- Needed: 20,000 a year, four to each wall-mounted disconnector, to hold its frame on a panel.
- Datum: an M6 tie rod's axis, where it leaves the frame's flat steel side. The foot is clamped there under the rod's nut.
- The panel is 29 mm behind the axis. An M10 socket screw, head 16 mm, enters it level with the rod and 26 mm outward of the side. The screw may be 1 mm out of place.
- The rod's end stands 17 mm out from the side; screw and key pass it from the front.
- A live copper edge runs vertically 18 mm in front of the axis and 11 mm inward of the side. A barrier screens it up to 12.5 mm beyond the axis. Clearance required: 14 mm.
- Worst pull away from the panel: 340 N.
- Room outward: 50 mm.

The rod and the panel screw are at right angles, so the foot is an angle, stamped and bent from 3 mm DC01 strip and zinc plated. The inside bend radius is one thickness.

A 13 mm slot, open at the outer end, gives the screw 1.5 mm of play in height and more sideways. Held flat under the screw's washer, the flange bends in an S. The round washer meets steel only beside the slot, from 18.2 mm outward of the side, so the lever from the middle of the leg is 16.7 mm. The moment is 340 N × 16.7 mm / 2 = 2.8 Nm, which gives about 100 MPa across the slotted section. DC01 may yield from 140 MPa.

The bare head's seat would be too narrow: 1.5 mm on each side of the slot, and only 0.5 mm on one side when the screw is 1 mm too high or low. Tightened, the head would sink into the soft steel and could work loose. So a plain M10 washer, 20 mm across and 2 mm thick, goes under it, which makes the seat at least 2.5 mm. Four are packed with each disconnector. The bare head would meet steel only from 21.3 mm outward of the side, which would raise the lever to 19.8 mm, the moment to 3.4 Nm and the stress to about 118 MPa. Screw and washer are held about 2 mm outward while the washer passes the rod's end.

The flange is 32 mm wide. The leg narrows to 24 mm at the rod and reaches 14 mm in front of it. Square front corners would stand about 12 mm from the live edge, so they are cut by 7 mm, which gives about 15 mm. The rod hole is 6.6 mm.

The part in CadQuery (millimetres):

```python
"""Foot."""

import cadquery as cq

CLEAR = {5: 5.5, 6: 6.6, 8: 9, 10: 11}  # clearance holes, ISO 273
STEEL = 3
CORNER = 2
FOOT_W, FOOT_OUT, FOOT_BACK = 32, 32, 29
FOOT_SLOT, FOOT_SLOT_FROM = 13, 20  # open slot; its round end is centred 20 from the side; M10 washer under the head
LEG_W, LEG_FRONT, LEG_CUT, LEG_FLARE = 24, 14, 7, (17, 21)


def mirrored(*half):
    return [*half, *[(-x, y) for x, y in reversed(half)]]


LEG = [(LEG_W / 2 - LEG_CUT, -LEG_FRONT), (LEG_W / 2, LEG_CUT - LEG_FRONT),
       (LEG_W / 2, LEG_FLARE[0]), (FOOT_W / 2, LEG_FLARE[1])]
BEND = 2 * STEEL  # outer radius


def rounded(points, radius=CORNER):
    return cq.Sketch().polygon([*points, points[0]]).vertices().fillet(radius)


strip = (
    cq.Workplane("YZ")
    .moveTo(-LEG_FRONT, 0)
    .lineTo(FOOT_BACK - BEND, 0)
    .tangentArcPoint((FOOT_BACK, BEND), relative=False)
    .lineTo(FOOT_BACK, FOOT_OUT)
    .lineTo(FOOT_BACK - STEEL, FOOT_OUT)
    .lineTo(FOOT_BACK - STEEL, BEND)
    .tangentArcPoint((FOOT_BACK - BEND, STEEL), relative=False)
    .lineTo(-LEG_FRONT, STEEL)
    .close()
    .extrude(FOOT_W / 2, both=True)
)

outline = (
    cq.Workplane("XY")
    .placeSketch(rounded(mirrored(*LEG, (FOOT_W / 2, 2 * FOOT_BACK))))
    .extrude(FOOT_OUT)
)

slot = (
    cq.Workplane("XZ", origin=(0, FOOT_BACK, 0))
    .center(0, FOOT_OUT)
    .slot2D(2 * (FOOT_OUT - FOOT_SLOT_FROM) + FOOT_SLOT, FOOT_SLOT, 90)
    .extrude(STEEL)
)

foot = (
    strip.intersect(outline)
    .faces(">Z").edges("|Y").fillet(CORNER)
    .faces("<Z").workplane(origin=(0, 0, 0)).hole(CLEAR[6])
    .cut(slot)
)

result = foot
```
